One turning conductor must join the common terminal of a battery switch to neither battery, the first, both or the second, in quarter turns. It carries 200 A continuously. Between first, both and second it may never let go of both batteries. In off it keeps 3 mm from either.

All fixed faces lie in one plane. The common face covers the axis and the area below it, 13 mm wide. Each battery has a round face, 10 mm across, 15.5 mm from the axis and 48° to either side of the top. An insulating track of 13 mm radius is level with them more than 8 mm below the axis, and 0.5 mm lower near the batteries.

Three springs, 7.5 mm across and 25 N each, press from the other side: on the axis, and 13 mm out at two points 90° apart. A plastic seat shaped to suit will turn the part. We build 100,000 switches a year, and the contacts are greased.

At 8 A/mm², 200 A needs 25 mm², so I take tinned copper strip 2.5 mm thick and nowhere less than 10 mm wide. The shape is a fan: a 90° arc joined to the axis. It is blanked and embossed, which suits the volume.

Lobes 1.5 mm high stand under the three springs. In every position these three sit firmly, and each has its own force. The lobes lift the rest of the plate clear, and in off the nearest battery metal is about 4.5 mm away.

A fourth lobe in the middle of the arc does the changing over. Each lobe's flat, about 2.5 mm across, touches a battery face to about 23° either side. At 45° spacing, the next lobe arrives just before the last one leaves.

The lobes' sloped, rounded flanks ride up onto the faces, and the hollows behind them seat the springs.

The model, in OpenSCAD:

```openscad
/*
Moving contact. In each position it stands on three lobes, each under its own spring: one on the common face, two on battery faces or
on the insulating track. The fourth lobe, in the middle of the arc, keeps a battery connected between 1, both and 2.
*/

$fn = 96;
eps = 0.01;

BODY = 69;
CONTACT_T = 2.5;
CONTACT_W = 10;
WAIST_R = 4;
ARC_R = 13;
ARC_ANGLE = 90;
LOBE_H = 1.5;
LOBE_W = 9;
LOBE_SLOPE = 35;
LOBE_R = 1;

function polar(radius, angle) = radius * [cos(angle), sin(angle)];

ARC_START = 270 - ARC_ANGLE / 2;
ARC_END = 270 + ARC_ANGLE / 2;
SPRING_SPOTS = [[0, 0], polar(ARC_R, ARC_START), polar(ARC_R, ARC_END)];

function lean(height, angle) = height * tan(angle);

function arc(centre, radius, from, to, steps = $fn / 3) =
    [for (i = [0 : steps]) centre + polar(radius, from + (to - from) * i / steps)];

// A fan: the arc, and a waisted stem to the axis.
module contact_outline() {
    r = CONTACT_W / 2;
    base_angle = acos(ARC_R / 2 / (r + WAIST_R));
    waist_angle = ARC_END + base_angle;
    hip_angle = ARC_END + 180 - base_angle;

    right = concat(
        arc([0, 0], r, 450, waist_angle),
        arc(polar(r + WAIST_R, waist_angle), WAIST_R, waist_angle - 180, hip_angle - 180),
        arc(polar(ARC_R, ARC_END), r, hip_angle, ARC_END),
        arc([0, 0], ARC_R + r, ARC_END, 270)
    );
    left = [for (i = [len(right) - 1 : -1 : 0]) [-right[i].x, right[i].y]];
    polygon(concat(right, left));
}

// All that lies on the springs' side of a layer of the moving contact: depth 0 is its face, CONTACT_T its back.
module embossed(depth) {
    flat = LOBE_H + depth;
    width = LOBE_W - 2 * lean(depth, LOBE_SLOPE / 2);
    tip_r = LOBE_R + CONTACT_T - depth;
    root_r = LOBE_R + depth;
    tip_x = width / 2 - lean(LOBE_H, 90 - LOBE_SLOPE) - lean(tip_r, LOBE_SLOPE / 2);
    root_x = width / 2 + lean(root_r, LOBE_SLOPE / 2);

    translate([-BODY / 2, -BODY / 2, flat])
        cube(BODY);
    for (spot = concat(SPRING_SPOTS, [polar(ARC_R, 270)]))
        translate(spot)
            rotate_extrude()
                polygon(concat(
                    [[0, depth]],
                    arc([tip_x, depth + tip_r], tip_r, 270, 270 + LOBE_SLOPE),
                    arc([root_x, flat - root_r], root_r, 90 + LOBE_SLOPE, 90),
                    [[root_x, flat + eps], [0, flat + eps]]
                ));
}

module contact() {
    difference() {
        intersection() {
            translate([0, 0, -eps])
                linear_extrude(LOBE_H + CONTACT_T + 2 * eps)
                    contact_outline();
            embossed(0);
        }
        embossed(CONTACT_T);
    }
}

contact();
```
